- One of two bearings in the hinge of a drone's folding arm, one from each side.
- Datum: the outer face of the arm's aluminium tongue, z outward along the pin.
- Tongue: reamed hole of 7 mm. The opposite face is at z -15.2. The tongue is slotted in the middle for cables, so its two legs are only about 3 mm thick and must not be squeezed together.
- Steel pin of 5 mm, which stands still while the arm turns by hand.
- A pair of disc springs, 12.5 outside and 6.2 inside, fills the last 1.55 mm before a fixed cheek at z 3.1. Their rims push inward with 660 N, and need centring.
- In flight the arm can put 12.9 N m on the pin, across its axis.
- Rain and dust, no regreasing.
- 160,000 a year.

The springs' 660 N must not reach the thin legs of the tongue. The barrel is therefore 7.6 mm long, half the tongue's width. The two bushes meet in the middle and take the force end to end.

A flange of 12.6 mm covers the springs' rims. It is 1.55 mm thick, which leaves the springs exactly their 1.55 mm. A pilot of 6.1 mm centres them and ends 0.25 mm short of the cheek, so it never carries the load.

The barrel is 7.03 mm for a press fit in 7 mm, with a lead-in at its tip. The bore must run on the pin, so it is 5.05 mm: the press fit closes it by about half of its 0.03 mm, to about 5.034 mm, and a pin of 5 m6 can measure 5.012 mm. That leaves about 0.022 mm of play on the thickest pin. A bore of 5.03 mm would close to 5.014 mm, and the hinge might bind. If the two barrels took all 12.9 N m, the edge pressure would be 6 x 12,900 / (5 x 15.2²) = 67 MPa. Phosphor bronze bears that at rest, and slides on steel without regreasing.

All of it is round, so each bush is turned and reamed from bar in one chucking and parted off. Barrel and bore are then true to each other.

CAD program (CadQuery, mm):

```python
"""Hinge bush."""

import cadquery as cq

BUSH_D = 7
BUSH_FLANGE = 12.6
BUSH_PRESS = 0.03
BUSH_BORE = 5.05  # the press fit closes it to about 5.034
BUSH_PILOT = (6.1, 1.3)
DISC_FITTED = 0.775
FACED_TONGUE = 7.6
FACED_CHANNEL = 10.7
BUSH_FACE = FACED_CHANNEL - FACED_TONGUE - 2 * DISC_FITTED


def make_turned(*profile):
    """A profile of (radius, z) revolved about z."""
    return cq.Workplane("XZ").polyline(profile).close().revolve(360, (0, 0, 0), (0, 1, 0))


barrel, pilot, top = (BUSH_D + BUSH_PRESS) / 2, BUSH_PILOT[0] / 2, BUSH_FACE + BUSH_PILOT[1]

result = make_turned(
    (BUSH_BORE / 2, -FACED_TONGUE),
    (barrel - 0.3, -FACED_TONGUE),
    (barrel, 0.5 - FACED_TONGUE),
    (barrel, 0),
    (BUSH_FLANGE / 2, 0),
    (BUSH_FLANGE / 2, BUSH_FACE),
    (pilot, BUSH_FACE),
    (pilot, top),
    (BUSH_BORE / 2, top),
)
```
